This container catches the dirt in a robot sweeper and is lifted out, emptied and rinsed by the user; 200,000 a year. It stands in a well, with zero at the centre of the well's floor: 80.4 x 23.4 mm there, opening 1 degree a side, and 1.2 mm wider all round above 32.3 mm. The well's corners are R4 except the front right, R8. An inlet spout of 45.4 x 7.2 mm rises 3 mm through the floor, 0.2 mm behind centre, with a mouth of about 42.7 x 4.5 mm. A lid closes the well at 45.2 mm. A flat filter lies across the tray at 33.5 mm and clips in with a 5 mm wide barb at each end, catching at 43 mm. Cleaned air, 1 l/s, leaves rearward over a shelf at 38.3 mm. The load is 20 g of dirt, which must not drop back out when the fan stops.

PP suits a tray that is knocked empty and rinsed, and it moulds at 0.85 mm, which leaves more room for dirt. The outside follows the well with 0.3 mm of play, and its step inside becomes the filter's seat.

A chimney opens 20 mm above the floor, so dirt that has settled beside it stays in when the fan stops. Its foot is a socket over the spout. Its bore narrows to 172 mm² at the mouth, where the air reaches 5.8 m/s, so nothing stalls on the way up. Left open to the filter, 13.5 mm above, the mouth would let dirt that lets go of the cloth drop straight back out, so a fixed roof covers it. The roof falls to the rear at 45 degrees and sheds that dirt beside the chimney. The air leaves to the front through a gap of 4.3 mm and 178 mm², no tighter than the bore, and the turn costs about 7 Pa of the fan's 180. A hinged flap would be a second piece, and hair could hold it open. The mould's halves meet in the mouth on a face that leans 3 degrees, which leaves a slit of 0.3 mm open from above. That is under 1% of the filter's area, but what falls just there can still drop out. About 49 ml lies under the filter, but only about 27 ml below the chimney's mouth. There 20 g has to pack to 0.74 g/ml: grit does, but light fluff, at about 0.1 g/ml, fills the room with under 3 g, so the tray misses the 20 g with fluff. The well has no room for a tray that would hold it, so the instructions must have the tray emptied after every run, and mixed dirt has to be tested.

The rear wall is cut down to the shelf over a width of 54 mm to let the clean air out. A window 5.6 mm wide in each end wall takes a clip, under a rim that stays whole.

CAD program (OpenSCAD, mm):

```openscad
// Dust tray. The centre of the well's floor is at (0, -4.8, 8), and the front is +y.

$fn = 96;

WALL = 1.2;
DRAFT = 1.0;
FINE_DRAFT = 0.6;  // ribs, bosses and bores
GAP = 0.3;  // between mouldings that pass each other
GROOVE_Z = 53.2;
INLET_Y = -5;
INLET_L = 43;
INLET_W = 4.8;
INLET_LIP_Z = 2.5;
INLET_TOP_Z = 11;
WELL_Y = -4.8;
WELL_L = 82;
WELL_W = 25;
WELL_Z = 8;
WELL_CORNER = 4;
KEY_CORNER = 8;  // one unlike corner keys the tray and the filter
MOUTH = 1.2;
SHELF_Z = 46.3;
TRAY_WALL = 0.85;
TRAY_TOP_Z = 52.9;
WEIR_W = 54;
CHIMNEY_Z = 28;
CHIMNEY_ROOF_Z = 32;  // its underside, over the middle of the bore
FILTER_Z = 41.5;
CLIP_W = 5;
CLIP_Z = 51;

eps = 0.01;  // overlap of cutters

function lean(height, angle = FINE_DRAFT) = abs(height) * tan(angle);

// How far the tray's lower wall, or a face so far inside it, lies outside the well's outline at that height.
function tray_grow(z, inset = 0) = -GAP - lean(GROOVE_Z - z, DRAFT) - inset;

// The x of the tray's inner end face above the filter's seat.
function clip_face(z) = WELL_L / 2 + MOUTH + tray_grow(z, TRAY_WALL);

// The well's outline from z0 to z1, grown by grow0 and grow1 at its ends.
module well_prism(z0, z1, grow0, grow1) {
    hull()
        for (x = [-1, 1], y = [-1, 1]) {
            corner = x + y == 2 ? KEY_CORNER : WELL_CORNER;
            translate([x * (WELL_L / 2 - corner), WELL_Y + y * (WELL_W / 2 - corner), z0])
                cylinder(h = z1 - z0, r1 = corner + grow0, r2 = corner + grow1);
        }
}

// The inlet's slot from z0 to z1, its sides leaning in by the taper.
module inlet_prism(z0, z1, grow, taper) {
    r = INLET_W / 2 + grow;
    hull()
        for (x = [-1, 1])
            translate([x * (INLET_L - INLET_W) / 2, INLET_Y, z0])
                cylinder(h = z1 - z0, r1 = r, r2 = r - lean(z1 - z0, taper));
}

// Extrudes a profile of (y, z) points along x, centred.
module along_x(length, points) {
    rotate([90, 0, 90])
        linear_extrude(height = length, center = true)
            polygon(points);
}

module tray_body(inset = 0, top = TRAY_TOP_Z) {
    floor_z = WELL_Z + inset;
    seat_z = FILTER_Z - TRAY_WALL + inset;
    well_prism(floor_z, top, tray_grow(floor_z, inset), tray_grow(top, inset));
    well_prism(seat_z, top, tray_grow(seat_z, inset) + MOUTH, tray_grow(top, inset) + MOUTH);  // its step is the filter's seat
}

module weir_cut() {
    top = WEIR_W / 2 + lean(eps, 10);
    foot = WEIR_W / 2 - lean(TRAY_TOP_Z - SHELF_Z, 10);
    translate([0, WELL_Y - WELL_W / 2, 0])
        rotate([90, 0, 0])
            linear_extrude(height = 9, center = true)
                polygon([[-foot, SHELF_Z], [foot, SHELF_Z], [top, TRAY_TOP_Z + eps], [-top, TRAY_TOP_Z + eps]]);
}

module clip_slots() {
    foot = FILTER_Z - TRAY_WALL - eps;
    for (side = [0, 1])
        mirror([side, 0, 0])
            translate([0, WELL_Y, 0])
                rotate([90, 0, 0])
                    linear_extrude(height = CLIP_W + 2 * GAP, center = true)
                        polygon([
                            [clip_face(foot) - eps, foot],
                            [WELL_L, foot],
                            [WELL_L, CLIP_Z],
                            [clip_face(CLIP_Z) - eps, CLIP_Z]
                        ]);
}

// A socket for the inlet spout, and above it a bore that is no wider than the spout's mouth.
module chimney_bore(grow = 0, foot = WELL_Z) {
    shoulder = INLET_TOP_Z + GAP + grow;
    roof = CHIMNEY_ROOF_Z + grow * sqrt(2);
    reach = 12;
    difference() {
        union() {
            inlet_prism(foot, shoulder, WALL + GAP + grow, 2 * DRAFT);
            inlet_prism(shoulder - eps, FILTER_Z, grow - lean(INLET_TOP_Z - INLET_LIP_Z, DRAFT), FINE_DRAFT);
        }
        // the roof falls to the rear at 45 degrees
        along_x(2 * INLET_L, [
            [INLET_Y - reach, roof - reach],
            [INLET_Y + reach, roof + reach],
            [INLET_Y - reach, roof + reach]
        ]);
    }
}

// Opens the chimney's front under its roof. The mould's halves meet on the leaning rear face, and the lip sheds dust outward.
module chimney_mouth() {
    lip = INLET_Y + INLET_W / 2 - 0.35;  // just inside the bore's front face
    along_x(INLET_L + 2 * WALL, [
        [lip, CHIMNEY_Z],
        [lip + 2, CHIMNEY_Z - 2],
        [lip + 2, FILTER_Z],
        [lip - lean(FILTER_Z - CHIMNEY_Z, 3 * DRAFT), FILTER_Z]
    ]);
}

difference() {
    union() {
        difference() {
            tray_body();
            tray_body(TRAY_WALL, TRAY_TOP_Z + eps);
        }
        chimney_bore(TRAY_WALL);  // the chimney keeps settled dust from falling back
    }
    chimney_bore(foot = WELL_Z - eps);
    chimney_mouth();  // the roof keeps out dust that drops off the filter
    weir_cut();  // the clean air leaves over the rear wall
    clip_slots();
}
```
